The aisle end of a plug-in power module needs an earthed closure that lets fan air in. 30,000 a year.

Datum, mm: x from the centre plane, positive to the left seen from the aisle; z from the case's underside.

- Case: 41.4 high, walls 120.1 apart inside. M3 screws enter both walls at z 8 and 31, 13 behind the plate.
- Handle: M4 screws at (±51, 30); 100 N push and pull.
- Two 40 mm fans behind, centred at (-12.7, 21.1) and (33.8, 21.1). 3.9 mm screws at (-28.7, 5.1), (-28.7, 37.1), (3.3, 37.1), (17.8, 37.1), (49.8, 5.1).
- Inlet: at least 1,800 mm² open; no entry for a 12 mm finger.
- A latch fills x below -35.5, z 11 to 22. Its thumb tab, x -53 to -48 and 7.1 high at z 16.5, slides 3 toward the centre and must be stopped there. Its bolt leaves sideways at that height.
- 3 mm lamps at x -51.5, -46, -40.5, z 8.6.

Earthing, finger guard and handle load all point to steel. I use 1.2 mm galvanised sheet from a progressive die.

Three flanges fold back inside the case walls and take four M3 screws in drawn collars. The two flanges on the latch's side leave 8 mm between them for the bolt.

The grille has 55 openings of 7.9 x 5 mm, 2,160 mm² in all. They are left out over the latch and lamps and wherever a screw would cut into a web. The webs are only 1.2 mm wide, as thin as the sheet, so neighbouring openings are punched at different stations.

The thumb slot is 8 mm long, the tab's 5 mm plus 3 mm of travel, so its ends are the stops.

A centred pull puts 50 N on each handle screw, 8.35 mm from the flange. Over the 18.5 mm flange that is 50 x 8.35 / 4.44 = 94 MPa. The screw at x 51 stands in a strip only 7.4 mm wide between two openings. Where these end, 4.45 mm from the screw, the strip sees 50 x 4.45 / 1.78 = 125 MPa. A one-sided pull doubles both, to 188 and 250 MPa, and needs a test. If the strip bends, the openings above and below that screw must go; 2,080 mm² then stays open.

CAD program (FreeCAD, mm):

```python
"""Face plate. Closes the screen at the aisle end, guards the fans, and leads the handle's force into the case."""

import math

import FreeCAD as App
import Part
from FreeCAD import Vector

W, H, L = 124, 41.4, 375
COVER_T, BASE_T = 0.8, 1
COVER_FIT = 0.15  # a side, between the case's cover and its wall
BASE_X = W / 2 - COVER_T - COVER_FIT
WALL_X = BASE_X - BASE_T
GRILLE_Z = 0.2
VENT_R = 0.5
FACE_LOW, FACE_HIGH = (362, 8), (362, 31)  # y from the module's far end, z; the screws into the flanges
M3 = 3
M4_CLEAR = 4.3
COLLAR_H = 1.1
FAN_X = (-12.7, 33.8)
FAN_P = 32
FAN_Z = 21.1
FAN_CORNERS = [(-1, -1), (-1, 1), (1, 1)], [(-1, 1), (1, -1)]  # a third screw holds the latch's box
FAN_SCREWS = [(x + side * FAN_P / 2, FAN_Z + up * FAN_P / 2) for x, corners in zip(FAN_X, FAN_CORNERS) for side, up in corners]
FIT = 0.1
PLATE_T, PLATE_Z, FLANGE_X, FLANGE_Y = 1.2, (GRILLE_Z, H - GRILLE_Z), WALL_X - FIT, 356
FACE_Y = L + PLATE_T
FLANGES = [(1, 3, 39), (-1, 3, 12.5), (-1, 20.5, 39)]  # side, from z, to z; the bolt passes between the two at negative x
CELL_W, CELL_H, CELL_X, CELL_COLUMNS, CELL_ROWS = 7.9, 5, -39.5, 11, 6  # the intake grille; x of its first column
BOX_X = -35.5  # the latch's box ends here
HANDLE_X = 51
HANDLE_Z = 30
HANDLE_LEGS = [(-HANDLE_X, HANDLE_Z), (HANDLE_X, HANDLE_Z)]
BOLT_S = 7.1
THROW = 3
BOLT_Z = 16.5
THUMB_X = (-53, -48)
LAMP_X = (-51.5, -46, -40.5)
LAMP_H = 3
LAMP_HOLE = 3.6
BOARD_Z = 4
BOARD_T = 1.6
DECK = BOARD_Z + BOARD_T


def grille_cells():
    """The centres of the intake's cells; none lies over bolt or lamps, or where a screw passes."""
    cells = []
    for i in range(CELL_COLUMNS):
        for j in range(CELL_ROWS):
            x, z = CELL_X + i * (CELL_W + PLATE_T), H / 2 + (j - (CELL_ROWS - 1) / 2) * (CELL_H + PLATE_T)
            web = min(max(abs(x - u) - CELL_W / 2, abs(z - v) - CELL_H / 2) for u, v in FAN_SCREWS + HANDLE_LEGS) - M4_CLEAR / 2
            if web > PLATE_T and (x > BOX_X or z > BOLT_Z + BOLT_S):
                cells.append((x, z))
    return cells


THUMB_SLOT = THUMB_X[0], THUMB_X[1] + THROW, BOLT_Z - BOLT_S / 2 - VENT_R, BOLT_Z + BOLT_S / 2 + VENT_R  # its ends stop the bolt

t = PLATE_T
flat = FLANGE_X - 2 * t
x0, x1, z0, z1 = THUMB_SLOT

plate = Part.makeBox(2 * flat, t, PLATE_Z[1] - PLATE_Z[0], Vector(-flat, L, PLATE_Z[0]))
openings = [Part.makeBox(CELL_W, t, CELL_H, Vector(x - CELL_W / 2, L, z - CELL_H / 2)) for x, z in grille_cells()]
openings.append(Part.makeBox(x1 - x0, t, z1 - z0, Vector(x0, L, z0)))
plate = plate.cut(openings)
plate = plate.makeFillet(VENT_R, [e for e in plate.Edges if e.BoundBox.YLength > t / 2])

holes = [(x, z, M4_CLEAR) for x, z in FAN_SCREWS + HANDLE_LEGS] + [(x, DECK + LAMP_H, LAMP_HOLE) for x in LAMP_X]
plate = plate.cut([Part.makeCylinder(d / 2, t, Vector(x, L, z), Vector(0, 1, 0)) for x, z, d in holes])

bend_y = FACE_Y - 2 * t
diagonal = math.sqrt(0.5)
added = []
for side, low, high in FLANGES:
    a = Vector(side * (flat - t), FACE_Y, low)
    b = Vector(side * flat, FACE_Y, low)
    outer = Vector(side * (flat + 2 * t * diagonal), bend_y + 2 * t * diagonal, low)
    c = Vector(side * FLANGE_X, bend_y, low)
    d = Vector(side * FLANGE_X, FLANGE_Y, low)
    e = Vector(side * (FLANGE_X - t), FLANGE_Y, low)
    f = Vector(side * (FLANGE_X - t), bend_y, low)
    inner = Vector(side * (flat + t * diagonal), bend_y + t * diagonal, low)
    g = Vector(side * flat, L, low)
    h = Vector(side * (flat - t), L, low)
    outline = [
        Part.LineSegment(a, b),
        Part.Arc(b, outer, c),
        Part.LineSegment(c, d),
        Part.LineSegment(d, e),
        Part.LineSegment(e, f),
        Part.Arc(f, inner, g),
        Part.LineSegment(g, h),
        Part.LineSegment(h, a),
    ]
    profile = Part.Face(Part.Wire([curve.toShape() for curve in outline]))
    added.append(profile.extrude(Vector(0, 0, high - low)))

# extruded M3 holes, from the flanges' outer faces inward
bores = []
for side in (-1, 1):
    for y, z in (FACE_LOW, FACE_HIGH):
        seat, inward = Vector(side * FLANGE_X, y, z), Vector(-side, 0, 0)
        added.append(Part.makeCylinder((M3 + t) / 2, t + COLLAR_H, seat, inward))
        bores.append(Part.makeCylinder(M3 / 2, t + COLLAR_H, seat, inward))

result = plate.multiFuse(added).cut(bores).removeSplitter()
Part.show(result)
```
